A servo motor's front bearing sits deep in a 40 mm bore, and this part closes the bore's mouth against dust and splashes round the turning shaft. Measured back from the mounting face, the bore opens at −1 mm, has a groove of 40.8 mm diameter from 0.25 to 1.55 mm, and ends for this part at a circlip's face at 3.75 mm; the circlip leaves 34.7 mm free inside its ring, and a 17 mm shaft journal turns in the middle at up to 8,000 rpm without touching. It carries no load, sits beside metal at 65 °C or more, must go in by hand without tools, and is needed 6,000 times a year.

Hand fitting and a groove in the bore call for a snap, so the cap is moulded in PA6, which bends and springs back. The body is 39.9 mm across and its barb 40.6 mm. Passing the 40 mm bore squeezes the barb by 0.3 mm a side, or 1.5% of its diameter. The barb then opens into the groove while the skirt's foot stops on the circlip.

The middle is a dish with a 1.2 mm floor, whose back stays 0.35 mm clear of the circlip's face. A lip round the shaft has a 17.6 mm bore, which leaves a gap of 0.3 mm a side over a length of 2 mm. That is narrow enough to hold back splashes, but it is no seal against standing liquid. Eight radial ribs, 0.7 mm high, stand in the dish. The lip's bore and the skirt behind the barb lean by 2° to leave the mould.

The part in CadQuery (millimetres):

```python
"""Front cap. It stops on the bore circlip, and leaves a narrow gap round the shaft."""

from math import radians, tan
import cadquery as cq

EDGE = 0.3
CAP_D = 39.9
CAP_Z, CAP_FLOOR_Z, CAP_FLOOR_D, CAP_WALL, CAP_DRAFT = -0.8, 2.2, 36, 1.2, 2
CAP_RIBS, CAP_RIB_W, CAP_RIB_H, CAP_RIB_SPAN = 8, 1.4, 0.7, (11.5, 17.5)
LIP_D, LIP_Z, LIP_BORE = 21, 1.4, 17.6
BARB_D, BARB_Z = 40.6, 0.3
SNAP_GROOVE_Z = 0.25
SNAP_GROOVE_W = 1.3
FRONT_BEARING_Z = 5.5
BORE_CLIP_T = 1.75
BORE_CLIP_Z = FRONT_BEARING_Z - BORE_CLIP_T


def outline(corners):
    """A sketch of a polygon whose corners (x, y) or (x, y, radius) may be rounded."""
    points = [c[:2] for c in corners]
    sketch = cq.Sketch().polygon(points + points[:1])
    for x, y, radius in (c for c in corners if len(c) > 2):
        sketch = sketch.reset().vertices(cq.selectors.NearestToPointSelector((x, y, 0))).fillet(radius)
    return sketch.reset()


def turned(corners):
    """A solid of (radius, z) corners, revolved about the shaft."""
    return cq.Workplane("XZ").placeSketch(outline(corners)).revolve(360, (0, 0, 0), (0, 1, 0))


def before(z):
    """A workplane across the shaft that looks to the front; symmetric outlines lie the same on it."""
    return cq.Workplane(cq.Plane(origin=(0, 0, z), xDir=(-1, 0, 0), normal=(0, 0, -1)))


def lean(depth, angle):
    return depth * tan(radians(angle))


def cap_hollow():
    """The dish in the front cap's face, less its lip and radial ribs."""
    rim, bore = CAP_D / 2 - CAP_WALL, LIP_BORE / 2
    hollow = turned([(0, CAP_Z), (rim, CAP_Z), (CAP_FLOOR_D / 2, CAP_FLOOR_Z, 0.6), (LIP_D / 2, CAP_FLOOR_Z, 0.4), (LIP_D / 2 - 0.5, LIP_Z), (bore + lean(CAP_FLOOR_Z + CAP_WALL - LIP_Z, CAP_DRAFT), LIP_Z),
                     (bore, CAP_FLOOR_Z + CAP_WALL), (0, CAP_FLOOR_Z + CAP_WALL)])
    ribs = (
        before(CAP_FLOOR_Z)
        .polarArray(sum(CAP_RIB_SPAN) / 2, 0, 360, CAP_RIBS)
        .slot2D(CAP_RIB_SPAN[1] - CAP_RIB_SPAN[0], CAP_RIB_W)
        .extrude(CAP_RIB_H, taper=10)
    )
    return hollow.cut(ribs)


rim, back = CAP_D / 2, CAP_FLOOR_Z + CAP_WALL
cap = turned([(0, CAP_Z), (rim - EDGE, CAP_Z), (rim, CAP_Z + EDGE), (rim, BARB_Z), (BARB_D / 2, BARB_Z), (BARB_D / 2, BARB_Z + EDGE), (rim, SNAP_GROOVE_Z + SNAP_GROOVE_W),
              (rim - lean(BORE_CLIP_Z - SNAP_GROOVE_Z - SNAP_GROOVE_W, CAP_DRAFT), BORE_CLIP_Z - EDGE), (rim - 0.4, BORE_CLIP_Z), (rim - CAP_WALL, BORE_CLIP_Z), (rim - CAP_WALL - EDGE, back, 0.4), (0, back)])

result = cap.cut(cap_hollow())
```
